Design the part that holds a small motor and a propeller shaft in mesh inside a toy drone's pod. Datum: shaft axis, z = 0 at the shell seam, x outward.

- Shaft bearings: two bronze bushes, 5 mm outside and 2 mm long, with outer ends at z = −4 and z = 20.3.
- Motor: 8.5 mm can, shaft down, axis at x = −12.6, lower face at z = −2.8. Its 4.2 mm pinion hangs below.
- Main gear: 22.4 mm across, top face at z = −4.9.
- Pod: 12.2 mm inner radius round the shaft, open toward the motor. Ledges at z = −4 stand at 0° and ±88°; 1.34 mm pegs at (−15, ±6.1). The deck's underside is at z = 4.
- Motor cap: stands in an opening in the deck, over shaft and motor. Its roof is at z = 20.3 inside; at z = 9.2 its side walls come within 5.02 mm of the motor's axis. The motor's leads run down inside its far end.

Tooth force reaches 0.65 N and rotor thrust 0.56 N. The motor runs warm and the air may be humid. Its grip and the gear centres must last. The maker's moulds have no slides.

Gear centres matter most, so shaft tube and motor sleeve are one moulding. Nylon (PA6) suits the sleeve, which has to spring, but it swells in damp air.

The 12 mm deep sleeve is slit on its far side. Of its three inner ribs, the one toward the shaft has no interference and sets the 12.6 mm centres. The other two are 0.15 mm tight and press the motor against it, with enough spring to keep their grip as the nylon grows. The sleeve's top, 10 mm across, has only 0.02 mm to the motor cap of the brief on each side, and the motor springs the jaws out there by about 0.08 mm, so they would press on it. The sleeve's wall is only 0.6 mm thick there, and a thinner one would lose grip. The cap's designer is therefore asked to cut back the cap's walls beside the sleeve by 0.2 mm on their inner faces, from 1 mm thick to 0.8 mm, from their lower edge up to z = 10. The carrier relies on this cut, which leaves 0.02 + 0.2 − 0.08 = 0.14 mm on each side with the motor in. The walls' outside must stay, as the deck's opening leaves only about 0.13 mm round the cap.

A 1.2 mm spoked plate lies 0.9 mm above the gear at rest, and sits on the pod's ledges. Two eyes take the pegs. Two posts reach the deck at z = 4, so closing the shells clamps the carrier without screws.

The tube has a bush seat at each end, with six crush ribs 0.1 mm tight across. A 1 mm web ties tube and sleeve. Every opening runs along the shaft, so two mould halves form it all.

The part in CadQuery (millimetres):

```python
"""Carrier."""

import math
import cadquery as cq

WALL = 1.0
DRAFT = 1.0
DECK = 5
MODULE = 0.4
PINION_TEETH = 8
GEAR_TEETH = 55
MOTOR_AT = MODULE * (PINION_TEETH + GEAR_TEETH) / 2
MOTOR_D = 8.5
PLATE_Z, PLATE_T, CARRIER_R = -4, 1.2, 11.9
MOTOR_Z = PLATE_Z + PLATE_T
SLEEVE_D, SLEEVE_H, TUBE_D, TUBE_TOP = 10, 12, 6.9, 20.3
MOTOR_NIP = 0.15  # of each rib on the slit sleeve's jaws, which still grip when the nylon has swollen and is warm
CARRIER_SPOKES, CARRIER_POST_AT, CARRIER_PEG, CARRIER_PEG_D = (0, 88, -88), 9.6, (-15, 6.1), 1.4
BUSH_D = 5
BUSH_L = 2
BITE = 0.1  # by so much across the crush ribs in a bush's seat are tight


def slope(degrees):
    return math.tan(math.radians(degrees))


def cone(d, z0, z1, at=(0, 0), draft=DRAFT):
    """A round boss or pin, d across at z0, that widens by its draft toward z1."""
    length = abs(z1 - z0)
    return cq.Solid.makeCone(d / 2, d / 2 + length * slope(draft), length, cq.Vector(*at, z0), cq.Vector(0, 0, z1 - z0))


def wedge(x0, x1, y0, y1, z0, z1, draft=DRAFT):
    """A rib or pocket of this plan at z0, that widens by its draft toward z1."""
    grown = abs(z1 - z0) * slope(draft)
    return cq.Solid.makeLoft(
        [
            cq.Wire.makePolygon(
                [cq.Vector(x0 - g, y0 - g, z), cq.Vector(x1 + g, y0 - g, z), cq.Vector(x1 + g, y1 + g, z), cq.Vector(x0 - g, y1 + g, z)],
                close=True,
            )
            for z, g in ((z0, 0), (z1, grown))
        ],
        True,
    )


motor, top = (-MOTOR_AT, 0), MOTOR_Z + SLEEVE_H

# spoked plate over the gear, with two eyes for the pod's pegs
plane = cq.Plane.XY(origin=(0, 0, PLATE_Z))
carrier = cq.Workplane(plane).circle(CARRIER_R).circle(CARRIER_R - 1.3).extrude(PLATE_T)
for angle, width in [*((angle, 2.2) for angle in CARRIER_SPOKES), (180, 4)]:
    spoke = cq.Workplane(plane).rect(CARRIER_R - 0.5, width, centered=(False, True)).extrude(PLATE_T)
    carrier = carrier.union(spoke.rotate((0, 0, 0), (0, 0, 1), angle))
carrier = (
    carrier
    .union(cq.Workplane(plane).moveTo(*motor).circle(SLEEVE_D / 2 + 0.25).extrude(PLATE_T))
    .union(cq.Workplane(plane).moveTo(CARRIER_PEG[0], 0).slot2D(2 * CARRIER_PEG[1] + 3.2, 3.2, 90).extrude(PLATE_T))
    .cut(
        cq.Workplane(plane)
        .pushPoints([(CARRIER_PEG[0], way * CARRIER_PEG[1]) for way in (1, -1)])
        .circle(CARRIER_PEG_D / 2 + 0.1)
        .extrude(PLATE_T)
    )
)

# shaft tube, motor sleeve, the web between them, and two posts up to the deck
carrier = (
    carrier
    .union(cq.Workplane(obj=cone(TUBE_D, TUBE_TOP, PLATE_Z, draft=0.6)))
    .union(cq.Workplane(obj=cone(SLEEVE_D, top, MOTOR_Z, motor, 0.6)))
    .union(cq.Workplane(obj=wedge(-MOTOR_AT, 0, -0.5, 0.5, top, MOTOR_Z, 0.6)))
)
post = cq.Workplane(obj=cone(1.6, DECK - WALL, MOTOR_Z, (CARRIER_POST_AT, 0)))
for angle in CARRIER_SPOKES[1:]:
    carrier = carrier.union(post.rotate((0, 0, 0), (0, 0, 1), angle))

# bore, with a seat and a lead-in for a bush at each end
seat, bore = BUSH_D / 2 + 0.03, BUSH_D / 2 - 0.25
carrier = carrier.cut(
    cq.Workplane("XZ")
    .polyline([
        (0, PLATE_Z), (seat + 0.2, PLATE_Z), (seat, PLATE_Z + 0.3), (seat, PLATE_Z + BUSH_L), (bore - 0.25, PLATE_Z + BUSH_L),
        (bore, TUBE_TOP - BUSH_L), (seat, TUBE_TOP - BUSH_L), (seat, TUBE_TOP - 0.3), (seat + 0.2, TUBE_TOP), (0, TUBE_TOP),
    ])
    .close()
    .revolve(360, (0, 0, 0), (0, 1, 0))
)

# six crush ribs in each seat
nip = (BUSH_D - BITE) / 2
for mouth, way in ((PLATE_Z, 1), (TUBE_TOP, -1)):
    rib = (
        cq.Workplane("XZ")
        .polyline([(r, mouth + way * z) for r, z in ((seat + 0.1, 0.3), (seat + 0.1, BUSH_L), (nip, BUSH_L), (nip, 0.6))])
        .close()
        .revolve(20, (0, 0, 0), (0, 1, 0))
    )
    for angle in range(0, 360, 60):
        carrier = carrier.union(rib.rotate((0, 0, 0), (0, 0, 1), angle))

# socket for the 8.5 motor; the pinion passes the floor
foot, mouth = MOTOR_D / 2 + 0.03, MOTOR_D / 2 + 0.14
carrier = carrier.cut(
    cq.Workplane("XZ", origin=(*motor, 0))
    .polyline([(0, PLATE_Z), (2.8, PLATE_Z), (2.8, MOTOR_Z), (foot, MOTOR_Z), (mouth, top), (0, top)])
    .close()
    .revolve(360, (0, 0, 0), (0, 1, 0))
)

# three straight ribs, each with a lead-in: the one toward the shaft sets the gears' centres, and the two on the jaws press the motor against it
for angle, tight in ((0, 0), (120, MOTOR_NIP), (-120, MOTOR_NIP)):
    grip = MOTOR_D / 2 - tight
    rib = (
        cq.Workplane("XZ")
        .polyline([(grip, MOTOR_Z), (mouth + 0.2, MOTOR_Z), (mouth + 0.2, top - 0.1), (grip, top - 1.2)])
        .close()
        .extrude(0.3, both=True)
    )
    carrier = carrier.union(rib.rotate((0, 0, 0), (0, 0, 1), angle).translate((*motor, 0)))

# slot for the leads, which lets the sleeve spring
carrier = carrier.cut(
    cq.Workplane("XY", origin=(*motor, MOTOR_Z))
    .polyline([(-3.5, 0.9), (-SLEEVE_D, 2.6), (-SLEEVE_D, -2.6), (-3.5, -0.9)])
    .close()
    .extrude(SLEEVE_H + 1, taper=-DRAFT)
)

result = carrier
```
